A sprung slide presses two rollers on a cam to hold a switch lever in three positions, and with two per switch we need 40,000 a year. The rollers, 10 mm across and 4.5 mm long, share a 4 x 13.8 mm needle axle whose centre is 19.2 mm from the cam axis when closed and 4.3 mm further out on the crest; a coil spring 17 mm across bears 26.7 mm from that axis when closed, with 210 N rising to 535 N. The slide runs greased in a covered, moulded guide 14 mm deep and at least 22.2 mm wide, from 18.2 to 38.7 mm out, for 8,000 cycles, and in the closed position the cam meets the rollers 31° off the direction of travel. The spring is thicker than the guide is deep, so it stands out into a trough in the floor and a window in the cover, each about 10.4 mm wide and starting just over 26 mm from the cam axis.

The spring's push has to reach the rollers without the slide jamming in its guide. When closed, the cam also pushes sideways with 210 x tan 31° = 126 N, through the axle. The slide's flanks therefore run just past the axle's centre, so that this push falls within the guided length and does not tip it.

A central eye, 4.4 mm thick, carries the axle, with a roller on each side. The load is then shared evenly, and the guide's floor and cover keep the loose axle in place. On the crest the eye sees 535 / (4 x 4.4) = 30 MPa.

Behind the rollers is a flat seat for the spring, between two walls 7 mm tall that keep it centred. They leave 0.4 mm on each side of the coil. The body is 22 mm wide and 13.6 mm thick, to slide freely in the guide, and at full lift its end stays 0.7 mm short of the guide's end.

All outlines run along the axle, so the slide is pressed and sintered in steel without milling. Its pores hold oil for the guide.

CAD program (FreeCAD, mm):

```python
"""Detent slide. A roller turns on each side of its eye.

The origin is the axle's centre, not the cam axis. Y points away from the cam, Z runs along the axle.
"""

import FreeCAD as App
import Part
from FreeCAD import Vector

ROLLER_D = 10
AXLE_D = 4
AXLE_HOLE = 4.12
SLIDE_W = 22
SLIDE_L = 14.5
SLIDE_T = 13.6
SLIDE_EYE_T = 4.4
SLIDE_SEAT = 7.5
COIL_D = 17

slide = Part.makeBox(SLIDE_W, SLIDE_L + 0.6, SLIDE_T, Vector(-SLIDE_W / 2, -0.6, -SLIDE_T / 2))
slide = slide.cut(Part.makeCylinder(ROLLER_D / 2 + 0.4, SLIDE_T + 2, Vector(0, 0, -SLIDE_T / 2 - 1)))
seat_w = COIL_D + 0.8
slide = slide.cut(Part.makeBox(seat_w, SLIDE_L, SLIDE_T + 2, Vector(-seat_w / 2, SLIDE_SEAT, -SLIDE_T / 2 - 1)))
slide = slide.removeSplitter()

# the upright edges, all at mid thickness
corners = [e for e in slide.Edges if abs(e.CenterOfMass.z) < 0.1 and abs(e.CenterOfMass.y) > 0.1]
slide = slide.makeFillet(0.4, corners)

eye = Part.makeCylinder(AXLE_D, SLIDE_EYE_T, Vector(0, 0, -SLIDE_EYE_T / 2))
eye = eye.fuse(Part.makeBox(ROLLER_D + 2, SLIDE_SEAT, SLIDE_EYE_T, Vector(-ROLLER_D / 2 - 1, 0, -SLIDE_EYE_T / 2)))
eye = eye.cut(Part.makeCylinder(AXLE_HOLE / 2, SLIDE_EYE_T + 2, Vector(0, 0, -SLIDE_EYE_T / 2 - 1)))

result = slide.fuse(eye).removeSplitter()
Part.show(result)
```
